- Folding propeller blade for a crop-spraying drone; two make a rotor that turns anticlockwise seen from above.
- It swings on an upright 7.96 mm sleeve, 40 mm from the rotor axis, between washers 6 mm apart, the upper one pressed down by a wave spring. A fixed post stands 12.2 mm inward of the sleeve's centre.
- At 3,840 rpm the pair must lift 13.6 kgf from 5 N m. In hover it lifts 6.25 kgf at 2,630 rpm.
- The next rotor's axis is 856 mm away; keep at least 80 mm between tips.
- Grit, spray, sunlight and knocks. Customers replace it often, so it must be cheap.
- 2,000 a year.

A blade that customers break often should come finished from a tool, so it is injection-moulded in glass-filled nylon. It reaches 341 mm from its pivot, which makes a 762 mm rotor and leaves 94 mm between tips.

Pitch falls from 21° near the root to 7° at the tip, roughly 300 mm of advance per turn. The chord is about 53 mm at 100 mm from the pivot and narrows outward, as thickness falls from 5.4 to 1.6 mm. Less mass at the tip means less pull on the root. The blade also rises 12 mm toward its tip, so the outward pull works against part of the lift's bending. Both edges keep a 0.8 mm land that the melt can fill.

The root is a 24 mm disc, 6 mm thick, with an 8.2 mm hole. A flat, 0.8 mm deep at its back, takes the gate and gives the stub 1 mm of room to the post. Root fatigue is still to be tested.

The part in CadQuery (millimetres):

```python
"""Blade CCW."""

import math
import cadquery as cq

ROOT_D = 24
ROOT_T = 6
ROOT_BORE = 8.2
BLADE_LAND = 0.8
GATE_FLAT = 0.8  # on the back of the root: it keeps the gate's stub clear of the hub's post
BLADE_ROWS = (  # from the pivot: station, leading edge, trailing edge, pitch angle, rise, camber, thickness, its share above the camber line
    (5, 10.3, -10.3, 0, 0, 0, 5.4, 0.5), (14, 11.5, -11.5, 0, 0, 0, 5.4, 0.5), (26, 14, -15, 11, 0, 0.3, 5.2, 0.55),
    (46, 18, -23, 20, 0.3, 1.3, 4.8, 0.65), (72, 21, -29, 21, 0.8, 2, 4.5, 0.75), (100, 22, -28.5, 18, 1.5, 2.1, 4.3, 0.8),
    (160, 20.5, -25.5, 13.5, 3.5, 2, 3.8, 0.8), (220, 16.5, -22.5, 10.5, 6, 1.7, 3.2, 0.8), (280, 11, -18.5, 8.5, 9, 1.2, 2.5, 0.8),
    (330, 5.5, -14, 7, 11.5, 0.7, 1.8, 0.8), (345, 3.5, -12.5, 7, 12.3, 0.6, 1.6, 0.8))
BLADE_L, BLADE_TIP_R = 341, 14


def through(rows, x):
    """The row at x, on smooth curves that pass through the rows and never overshoot them."""
    rates = [[(v - u) / (b[0] - a[0]) for u, v in zip(a, b)] for a, b in zip(rows, rows[1:])]
    slopes = [rates[0], *([2 * p * q / (p + q) if p * q > 0 else 0 for p, q in zip(a, b)] for a, b in zip(rates, rates[1:])), rates[-1]]
    k = max(i for i in range(len(rates)) if i == 0 or rows[i][0] <= x)
    h = rows[k + 1][0] - rows[k][0]
    t = (x - rows[k][0]) / h
    return [(1 + 2 * t) * (1 - t) ** 2 * a + t * (1 - t) ** 2 * h * p + t * t * (3 - 2 * t) * b + t * t * (t - 1) * h * q
            for a, b, p, q in zip(rows[k], rows[k + 1], slopes[k], slopes[k + 1])]


BLADE_STATIONS = [BLADE_ROWS[0][0] + (BLADE_ROWS[-1][0] - BLADE_ROWS[0][0]) * (k / 27) ** 1.35 for k in range(28)]
CHORD_SHARES = [0, 0.075, 0.19, 0.34, 0.5, 0.66, 0.81, 0.925, 1]


def camber_line(x):
    _, lead, trail, pitch, rise, camber, _, _ = through(BLADE_ROWS, x)
    across = [lead + (trail - lead) * u for u in CHORD_SHARES]
    return [cq.Vector(x, y, rise + y * math.tan(math.radians(pitch)) + 4 * camber * u * (1 - u)) for y, u in zip(across, CHORD_SHARES)]


def blade_section(x):
    *_, thick, above = through(BLADE_ROWS, x)
    crest = 1.65 - 1.3 * above  # the thickest place moves forward as the section becomes an aerofoil
    fullness = [abs(math.sin(math.pi * u ** crest)) ** 0.7 for u in CHORD_SHARES]
    upper, lower = ([at + cq.Vector(0, 0, way * (BLADE_LAND / 2 + share * (thick - BLADE_LAND) * full)) for at, full in zip(camber_line(x), fullness)]
                    for way, share in ((1, above), (-1, 1 - above)))
    return cq.Wire.assembleEdges([
        cq.Edge.makeSpline(upper, parameters=list(range(9))), cq.Edge.makeLine(upper[-1], lower[-1]),
        cq.Edge.makeSpline(lower[::-1], parameters=list(range(9))), cq.Edge.makeLine(lower[0], upper[0])])


def make_blade_ccw():
    """The origin is the middle of the pivot hole; x runs out to the tip and z up. Blades are weighed at the tip and paired within 10 g mm."""
    tip_y = (BLADE_ROWS[-1][1] + BLADE_ROWS[-1][2]) / 2
    blade = cq.Workplane(obj=cq.Solid.makeLoft([blade_section(x) for x in BLADE_STATIONS]))
    tip = (  # round off the tip
        cq.Workplane("XY", origin=(BLADE_L, tip_y, 0))
        .rect(2 * BLADE_TIP_R, 4 * BLADE_TIP_R)
        .extrude(30)
        .cut(cq.Workplane("XY", origin=(BLADE_L - BLADE_TIP_R - 0.01, tip_y, 0)).circle(BLADE_TIP_R).extrude(30))
    )
    root = (
        cq.Workplane("XY", origin=(0, 0, -ROOT_T / 2))
        .circle(ROOT_D / 2)
        .circle(ROOT_BORE / 2)
        .extrude(ROOT_T)
    )
    flat = cq.Workplane("XY").box(ROOT_D, 2 * ROOT_D, 2 * ROOT_T).translate((GATE_FLAT - ROOT_D, 0, 0))
    return blade.cut(tip).union(root).cut(flat)


result = make_blade_ccw()
```
